This part carries a fibre cleaver's cutting disc 16 mm from front to rear. Origin: the disc's axis, y rearward, z up; x from the face that the guide rail lies on, toward the disc.

- Rail: 38.5 x 7 mm, centred at y -0.75, z -8.5, with M2 holes 15 mm apart. Its leading end meets a fixed stop at each end of travel. Its height must not depend on screw play.
- Steel carriage block: 1.5 mm off that face, z -17 to 0, y -15.5 to -2 with the slide at the rear, 0.5 to 14 at the front.
- Blade bracket: lies at x 4, y -24 to 13, 9.5 mm deep. It tilts on a 3 mm dowel at (8.5, -4.5), with M3 screws at (±9, -12.5). At x 10.5 its height screw bears at y -15.7, z -17.5, and an M3 screw at y -20.5 draws it down.
- Room: z -23 to 2.5.

Fingers push the ends. The base ends at y -21.5 with the slide in front, and at 27.5 with it at the rear. The slide must stay at either end when released, and take 100 N there. 6,000 a year.

Rail, dowel and bracket must keep their places to one another, so I mill the slide in one piece from 6061-T6 bar and anodise it.

It is 64 mm long, so 10.5 mm stands out of the base at the front and 4.5 mm at the rear for a finger. An open bay leaves a 4 mm wall between rail and bracket, and a 3 mm floor for the height screw to bear on and the M3 screw to pull against. The bay's 5.5 mm corners suit a stout cutter.

A shoulder 0.8 mm high lies on the rail's upper side and fixes the height. The two M2 rail screws then carry the end load: 100/(2 x 2.07) = 24 MPa.

Two 4.15 mm pockets, 1.8 mm deep, take 4 x 3 mm magnets that stand 0.3 mm off the carriage. They lie at y -15.5 and 14, over an edge of the steel block at each end of travel, so they draw the slide onto its stop.

CAD program (FreeCAD, mm):

```python
"""Slide."""

import FreeCAD as App
import Part
from FreeCAD import Vector

DECK_REAR = 29
DECK = 38
FIBRE_Z = DECK + 2
BLADE_D = 22
BLADE_Y = 10.5
BLADE_Z = FIBRE_Z - BLADE_D / 2  # the edge stands 0.06 above the underside of the glass
STROKE = 16
SLIDE_W = 14
SLIDE_L = 64
SLIDE_BOTTOM = -20.5
SLIDE_TOP = -1
SLIDE_WALL = 4
BAY_FRONT, BAY_REAR, BAY_FLOOR, BAY_R = -26.5, 20.5, -17.5, 5.5
BRACKET_SCREWS = [(-9, -12.5), (9, -12.5)]
DOWEL_AT = (8.5, -4.5)
DOWEL_D = 3
DOWEL_FIT = 0.02
ADJUST_X = 6.5
LOCK_Y = -20.5
RAIL_L = 38.5
RAIL_W = 7
RAIL_PITCH = 15
GUIDE_GAP = 1.5
GUIDE_Z = 20.5
CARRIAGE_BLOCK = 13.5
RAIL_Y = DECK_REAR - RAIL_L / 2  # with the slide at the rear, the rail's end lies on its fixed stop
CARRIAGE_Y = RAIL_Y - STROKE / 2
RAIL_HOLES = (-RAIL_PITCH / 2, RAIL_PITCH / 2)  # the carriage uncovers one at each end of its travel
RAIL_SCREWS = [(RAIL_Y - BLADE_Y + y, GUIDE_Z - BLADE_Z) for y in RAIL_HOLES]
RAIL_TOP, RAIL_SHOULDER_W, RAIL_SHOULDER_H = GUIDE_Z + RAIL_W / 2 - BLADE_Z, 2.8, 0.8
RAIL_SHOULDER = (RAIL_Y - BLADE_Y - RAIL_L / 2, RAIL_Y - BLADE_Y + RAIL_L / 2, RAIL_TOP, RAIL_TOP + RAIL_SHOULDER_W)
DETENT_D, DETENT_T, DETENT_GAP, DETENT_Z, GLUE_PLAY = 4, 3, 0.3, 14.5, 0.15
DETENTS = [(CARRIAGE_Y - BLADE_Y + y, DETENT_Z - BLADE_Z) for y in (-CARRIAGE_BLOCK / 2, CARRIAGE_BLOCK / 2 + STROKE)]
DETENT_SEAT = DETENT_T + DETENT_GAP - GUIDE_GAP


# y and z, levels along x
def pad(y0, y1, z0, z1, start, end):
    """A rectangle between its sides, extruded from one level to another."""
    return Part.makeBox(end - start, y1 - y0, z1 - z0, Vector(start, y0, z0))


def rod(points, d, start, end):
    """Circles, extruded from one level to another."""
    return [Part.makeCylinder(d / 2, end - start, Vector(start, y, z), Vector(1, 0, 0)) for y, z in points]


bay = pad(BAY_FRONT, BAY_REAR, BAY_FLOOR, SLIDE_TOP, SLIDE_WALL, SLIDE_W)
floor_edges = [e for e in bay.Edges if e.BoundBox.ZMax < BAY_FLOOR + 0.1 and e.BoundBox.XLength > 1]
bay = bay.makeFillet(BAY_R, floor_edges)

slide = pad(-SLIDE_L / 2, SLIDE_L / 2, SLIDE_BOTTOM, SLIDE_TOP, 0, SLIDE_W)
slide = slide.cut(bay)
slide = slide.fuse(pad(*RAIL_SHOULDER, -RAIL_SHOULDER_H, 0))

holes = rod(BRACKET_SCREWS, 3, 0, SLIDE_WALL)
holes += rod(RAIL_SCREWS, 2, 0, SLIDE_WALL)
holes += rod([DOWEL_AT], DOWEL_D - DOWEL_FIT, -RAIL_SHOULDER_H, SLIDE_WALL)
holes += rod(DETENTS, DETENT_D + GLUE_PLAY, 0, DETENT_SEAT)
holes.append(
    Part.makeCylinder(3 / 2, BAY_FLOOR + 1 - SLIDE_BOTTOM, Vector(SLIDE_WALL + ADJUST_X, LOCK_Y, SLIDE_BOTTOM))
)
for hole in holes:
    slide = slide.cut(hole)

result = slide.removeSplitter()
Part.show(result)
```
